Three 1.2 mm cables must cross a turning nut and sensor disc to reach the middle of a hollow tilt shaft. Give them something that stands still to lie on.

Heights are from the fixed face that carries your part; radii from the tilt axis. The disc has a 14.5 mm radius, from 1.8 to 2.5 mm high. The nut on it has a 10.5 mm radius and ends at 5 mm, level with the shaft's end. The shaft's lined bore is 10 mm across. The disc's read head sits on the same face, 1.3 mm high, under the disc from 135° to 205°, and extends beyond it. Its two screws lie on a 16.8 mm radius, at 145° and 195°; their heads are 3 mm across and end at 2.9 mm. Two M1.6 threads lie on a 17.8 mm radius, at 91° and 119°. A wall begins at 20.1 mm. The dome overhead is 8.8 mm up as far as a 7 mm radius, and falls to 4.6 mm at 22 mm.

The shaft turns through 100°. The cables pull only lightly, but must not chafe. Dry space; 100 turrets a year.

The turning parts are stepped rings, so the guard is a stepped cap, turned from 6061-T6 bar. It keeps 0.4 mm from disc and nut all round and above. Its wall is 0.7 mm, as the dome leaves little height and the cables weigh almost nothing. The top comes to 6.1 mm.

Cables go into the shaft through a 9.6 mm hole, whose upper edge has a 0.4 mm round so that it does not cut them. The hole has to be smaller than the shaft's 10 mm bore: at 10.4 mm the turning rim would stand 0.2 mm inside it all round, and could chafe the cables. At 9.6 mm it is the guard's still edge that stands 0.2 mm inside the rim, and keeps them off it. The outer corners are rounded too, by 1 and 3 mm, where the cables climb over.

The read head needs to see the disc from below and reaches outside the cap, and its screw heads would cut 0.3 mm into the cap's wall. A window is milled there, 74° wide and 3.2 mm high, which clears the heads by 0.3 mm. It takes 0.3 mm off the roof's underside, but does not break through.

A foot 1 mm thick spreads over 50° round the two threads, out to a 20 mm radius, with 1.8 mm holes for the M1.6 screws.

The part in FreeCAD (millimetres):

```python
"""Lead guard. Stands still over the turning nut and scale; the head's leads lie on it and enter the trunnion by its rounded hole.
Origin on its foot"""

import math
import FreeCAD as App
import Part
from FreeCAD import Vector

CLEARANCE = {1.6: 1.8, 2: 2.4, 2.5: 2.9, 3: 3.4}
CABLE_NUT_S = 66.8
TILT_NUT_T = 2.5
TILT_NUT_R = 10.5
TILT_SCALE = (29, 0.7)
READER_S = 64.3
READER_ANGLE = 170
READER_ARC = 35
GALLERY_RADII = (15.2, 20)
GUARD_GAP, GUARD_T, GUARD_HOLE_R, GUARD_FOOT, GUARD_ARC = 0.4, 0.7, 4.8, 1, 25  # the hole is smaller than the trunnion's lined bore, whose rim turns
CLEAT_ANGLE = 105
CLEAT_SCREWS = ((17.3, 4.3), (17.3, -4.3))
GUARD_R = TILT_SCALE[0] / 2 + GUARD_GAP + GUARD_T
GUARD_TOP = CABLE_NUT_S + TILT_NUT_T + GUARD_GAP + GUARD_T


def polar(radius, angles):
    return [Vector(radius * math.cos(math.radians(a)), radius * math.sin(math.radians(a)), 0) for a in angles]


def section(points, datum=0):
    """A half section to revolve about Z. A point is (radius, height), with or without a round."""
    corners = [Vector(r, 0, z - datum) for r, z, *_ in points]
    bends = []
    for i, (corner, point) in enumerate(zip(corners, points)):
        if len(point) == 2:
            bends.append([corner])
            continue
        radius = point[2]
        back = (corners[i - 1] - corner).normalize()
        ahead = (corners[(i + 1) % len(corners)] - corner).normalize()
        half = back.getAngle(ahead) / 2
        reach = radius / math.tan(half)
        middle = corner + (back + ahead).normalize() * (radius / math.sin(half) - radius)
        bends.append([corner + back * reach, middle, corner + ahead * reach])
    edges = []
    for i, bend in enumerate(bends):
        edges.append(Part.LineSegment(bends[i - 1][-1], bend[0]).toShape())
        if len(bend) == 3:
            edges.append(Part.Arc(*bend).toShape())
    return Part.Face(Part.Wire(edges))


def cleat_screws():
    turn = App.Rotation(Vector(0, 0, 1), CLEAT_ANGLE)
    return [turn.multVec(Vector(x, y, 0)) for x, y in CLEAT_SCREWS]


def sector(radius, middle, half):
    """A slice that reaches beyond this radius."""
    points = [Vector(0, 0, 0), *polar(2 * radius, (middle - half, middle, middle + half))]
    return Part.Face(Part.makePolygon(points + points[:1]))


nut, scale, ceiling = TILT_NUT_R + GUARD_GAP, GUARD_R - GUARD_T, CABLE_NUT_S + GUARD_GAP
guard = section([(GUARD_HOLE_R, GUARD_TOP, 0.4), (GUARD_HOLE_R, GUARD_TOP - GUARD_T, 0.2), (nut, GUARD_TOP - GUARD_T), (nut, ceiling),
                 (scale, ceiling), (scale, READER_S), (GUARD_R, READER_S), (GUARD_R, ceiling + 1, 1),
                 (nut + GUARD_GAP, GUARD_TOP, 3)], READER_S).revolve(Vector(0, 0, 0), Vector(0, 0, 1), 360)

foot = Part.makeCylinder(GALLERY_RADII[1], GUARD_FOOT).cut(Part.makeCylinder(scale, GUARD_FOOT))
foot = foot.common(sector(GUARD_R, CLEAT_ANGLE, GUARD_ARC).extrude(Vector(0, 0, GUARD_FOOT)))
guard = guard.fuse(foot).removeSplitter()

guard = guard.cut(sector(GUARD_R, READER_ANGLE, READER_ARC + 2).extrude(Vector(0, 0, ceiling + 0.3 - READER_S)))
for at in cleat_screws():
    guard = guard.cut(Part.makeCylinder(CLEARANCE[1.6] / 2, GUARD_FOOT, at))

result = guard.removeSplitter()
Part.show(result)
```
